When a technician opens the belly hatch of a drone, fuses and terminals at 66.6 V hang from the floor above. They must be covered until someone means to work on them.

From the centre of the hatch, and down from the floor's underside:
1. Four plastic posts at (±87, ±58) end 23.5 mm down. They are drilled for 3.5 mm thread-forming screws.
2. Bare copper plates, terminals and fuse tabs lie within x = ±81 and y = ±94. Nothing live hangs lower than 21.1 mm.
3. Leads leave on all four sides. Lugs that reach past y = ±94 will be sleeved there.
4. The cover comes out through the hatch, 200 × 228 mm.
5. Fuses should be readable with the cover on.
6. It carries no load but a hand or a dropped tool. 40 a year.

A flat sheet does this job, because the posts already stand lower than every live part. The lowest one is 2.4 mm above the sheet. A firm push can bend the sheet that far, so it must insulate.

I choose clear polycarbonate, 1.5 mm thick. It insulates, takes a knock from a tool without shattering and lets the fuses be read. It is cut on a router, since a laser chars polycarbonate, so 40 a year need no tool.

At 186 × 204 mm the sheet covers the bare metal by 12 mm in x and 8 mm in y. It still passes the hatch with 7 and 12 mm to spare at each side. The 12 mm corner radii help it through. Four 4 mm holes match the posts and leave the screws some play. The sides stay open for the leads.

The part in build123d (millimetres):

```python
"""Bus guard. z = 0 is its underside, 25 mm below the floor's underside, and z points up."""

from build123d import *

LOW = (Align.CENTER, Align.CENTER, Align.MIN)
CUT = Mode.SUBTRACT
CORNERS = [(1, 1), (-1, 1), (-1, -1), (1, -1)]
BUS_HEAD_Y = 58
GUARD = (186, 204)
GUARD_T = 1.5
GUARD_SCREWS = [(87 * sx, BUS_HEAD_Y * sy) for sx, sy in CORNERS]


def bore(points, d, z0, z1):
    """Upright round holes from z0 to z1, in the part that is being built."""
    with Locations(*[(x, y, z0) for x, y in points]):
        Cylinder(d / 2, z1 - z0, align=LOW, mode=CUT)


with BuildPart() as guard:
    with BuildSketch():
        RectangleRounded(*GUARD, 12)
    extrude(amount=GUARD_T)
    bore(GUARD_SCREWS, 4, 0, GUARD_T)

result = guard.part
```
